We need a cover for the round feed opening in a microwave oven's roof. It keeps steam and grease out of the feed box above and lets 2,450 MHz energy through.

Datum: the centre of the opening, on the roof's underside. The opening is 140 mm across, in 0.8 mm coated steel. The feed box above is 150 mm across inside. A metal blade turns in it, sweeping a radius of 58 mm and coming down to 5 mm above the roof's top face. Below, the oven mouth's top edge lies 8 mm under the roof, and the cover must not hang lower than that.

It is fitted from inside the oven, and nobody can reach its upper side. It carries its own weight and a wiping hand, in steam. We build 20,000 ovens a year, with one cover each.

The cover must pass microwaves, stand steam and hold itself from below. I mould it in polypropylene, which absorbs little at this frequency, with four snap arms.

The arms need length to bend. On a flat disc they would be about 1 mm long, so I make a shallow pan, 151.6 mm across and 7.5 mm deep, and root them on its floor. That leaves 0.2 mm to the mouth's edge, as the cover hangs 0.3 mm down on its barbs. Each arm is then 7.1 mm long up to its barb and about 1.4 mm thick. The barb must spring in 0.6 mm to pass the opening: 1.5 x 1.4 x 0.6 / 7.1² = 2.5% strain, which polypropylene takes. It then sits 0.3 mm above the sheet while the rim touches the roof. The cover's weight closes that gap and opens it at the rim instead, where a little steam gets past.

A spigot between the arms centres the cover with 0.2 mm of clearance all round. Slits of about 2 x 6 mm in the floor let the mould form the barbs' backs without slides; they also let a little steam past.

The model, in CadQuery:

```python
"""Waveguide cover. A shallow pan, from whose floor a spigot and four snap arms rise through the opening in the roof.

The origin is the centre of the opening, on the roof's underside; z points down, into the oven.
"""

import math
import cadquery as cq

SHEET = 0.8
DRAFT = 1
FEED_HOLE = 140
COVER_R, COVER_D, COVER_T, BARB_W, BARB_Z = FEED_HOLE / 2 - 0.2, 6, 1.5, 6, SHEET + 0.3


def boss(d, z0, z1):
    """Drafted pillars, d across at z0 and narrowing toward z1."""
    h = abs(z1 - z0)
    cone = cq.Solid.makeCone(
        d / 2, d / 2 - h * math.tan(math.radians(DRAFT)), h, cq.Vector(0, 0, z0), cq.Vector(0, 0, z1 - z0)
    )
    return cq.Workplane(obj=cone)


def block(x, length, width, z0, z1, taper):
    """A block centred at x, length by width at z0 and narrowing by the taper toward z1."""
    inset = 2 * abs(z1 - z0) * math.tan(math.radians(taper))
    return (
        cq.Workplane("XY", origin=(x, 0, z0))
        .rect(length, width)
        .workplane(offset=z1 - z0)
        .rect(length - inset, width - inset)
        .loft(ruled=True)
    )


def quarters(part):
    """The part at each of the four places around the axis."""
    return [part.rotate((0, 0, 0), (0, 0, 1), angle) for angle in (0, 90, 180, 270)]


def barb_windows():
    """The openings through which the mould reaches the backs of the cover's barbs."""
    return quarters(block(COVER_R + 1, 2, BARB_W, -BARB_Z, COVER_D + 4 - BARB_Z, -DRAFT))


r, d = COVER_R, COVER_D
arm = (
    cq.Workplane("XZ")
    .polyline([(0, d), (r, d), (r, -BARB_Z), (r + 0.8, -BARB_Z), (r + 0.8, -BARB_Z - 0.5), (r - 0.3, -5), (0, -5)])
    .close()
    .revolve(360, (0, 0, 0), (0, 1, 0))
    .intersect(block(r, 3, BARB_W, d, -5, DRAFT))
)

spigot = boss(2 * r + 0.2, d, -3).cut(boss(2 * r - 2.4, -3, d))
for slot in quarters(block(r, 12, BARB_W + 6, d, -3, -DRAFT)):
    spigot = spigot.cut(slot)

cover = boss(2 * r + 12, 0, d + COVER_T).cut(boss(2 * r + 9, 0, d)).union(spigot)
for snap in quarters(arm):
    cover = cover.union(snap)
for window in barb_windows():
    cover = cover.cut(window)

result = cover
```
